Please design the lever of a latch that keeps a disk drive's parked arms from swinging out in a twisting knock of 20,000 rad/s² for 2 ms, either way.

Datum: the latch's pivot, with the latch shut; mm.
- The latch's plastic is moulded onto the lever afterwards. Its bush passes through at the pivot, 3.7 in diameter, and must never turn in the lever.
- The arms carry a tang. Its tip is parked at (7.4, 4.3) and moves on a 32 mm radius centred at (0, 35.5). Stop it near (9.3, 4.8).
- While the arms are parked, a lobe on them presses on the latch's plastic and holds the latch shut.
- A light spring turns the latch 10 degrees clockwise to open it when the arms leave slowly. The tang must then pass.
- A fixed pin, 2 in diameter at (5, -1), ends that opening turn.

Strong magnets are close by, and the room is sealed and clean. Quantity: 2,000,000 a year.

The lever works by staying put, so it must have mass, be balanced, and ignore the magnets. Stainless 316 is dense, and stays unmagnetic when it is blanked; the outline gives the balance. One flat blank, 0.8 mm thick, needs no bending.

- **Hook:** its inner face slants back from (8.2, 6.1) to (9.6, 4.3). The tang therefore pulls itself deeper instead of sliding off. Turned 10 degrees, the hook's rounded tip drops about 0.3 mm below the tang's path.
- **Balance:** a long tail to x -10.6 and a heavy leg to y -5.8 offset the hook. The centre of area falls within a few tenths of a millimetre of the pivot, so a straight knock hardly turns it.
- **Stop:** the edge under the hook arm lies just above the fixed pin, and meets it as the lever opens.
- **Plastic:** a 3.7 mm hole takes the bush. A second hole, 1.2 mm at (-5, 0.4), fills with plastic and stops it turning.

The part in CadQuery (millimetres):

```python
"""Inertia lever."""

from math import radians, sin, tan
import cadquery as cq

LEVER = [(-10.6, 1, 1), (0, -5.8, 2), (2.8, -5.8, 1), (2.8, 0.5, 0.5), (8, 1.4, 3), (11.8, 3.5, 1), (9.3, 6.1, 0.5), (8.2, 6.1, 0.2), (9.6, 4.3, 0.3),
         (7.2, 3.8, 3), (3, 2.8, 3), (-2, 2.7, 3), (-6, 1.9, 3), (-10.6, 1.9, 0.4)]
LEVER_END = (-10.599592, 1.518045)  # the first and last corner rounds meet here, with no flat between them
LEVER_T, LATCH_HUB, LEVER_KEY = 0.8, 3.7, (-5, 0.4, 1.2)


def outline(corners, seam):
    """Closed outline with a radius at each corner; the last round runs into the first at the seam."""
    sketch = cq.Workplane("XY").moveTo(*seam)
    last = len(corners) - 1
    for i, (x, y, r) in enumerate(corners):
        corner = cq.Vector(x, y)
        back = (cq.Vector(*corners[i - 1][:2]) - corner).normalized()
        ahead = (cq.Vector(*corners[(i + 1) % len(corners)][:2]) - corner).normalized()
        half = back.getAngle(ahead) / 2
        start = corner + back * (r / tan(half))
        middle = corner + (back + ahead).normalized() * (r / sin(half) - r)
        end = corner + ahead * (r / tan(half))
        if i > 0:
            sketch = sketch.lineTo(start.x, start.y)
        sketch = sketch.threePointArc((middle.x, middle.y), seam if i == last else (end.x, end.y))
    return sketch.close()


def make_inertia_lever():
    """Balanced on its pivot. Its light spring lets a slow arm out; a knock is too quick, and the undercut hook takes the tang."""
    x, y, d = LEVER_KEY
    return (
        outline(LEVER, LEVER_END)
        .moveTo(0, 0).circle(LATCH_HUB / 2)
        .moveTo(x, y).circle(d / 2)
        .extrude(LEVER_T)
    )


result = make_inertia_lever()
```
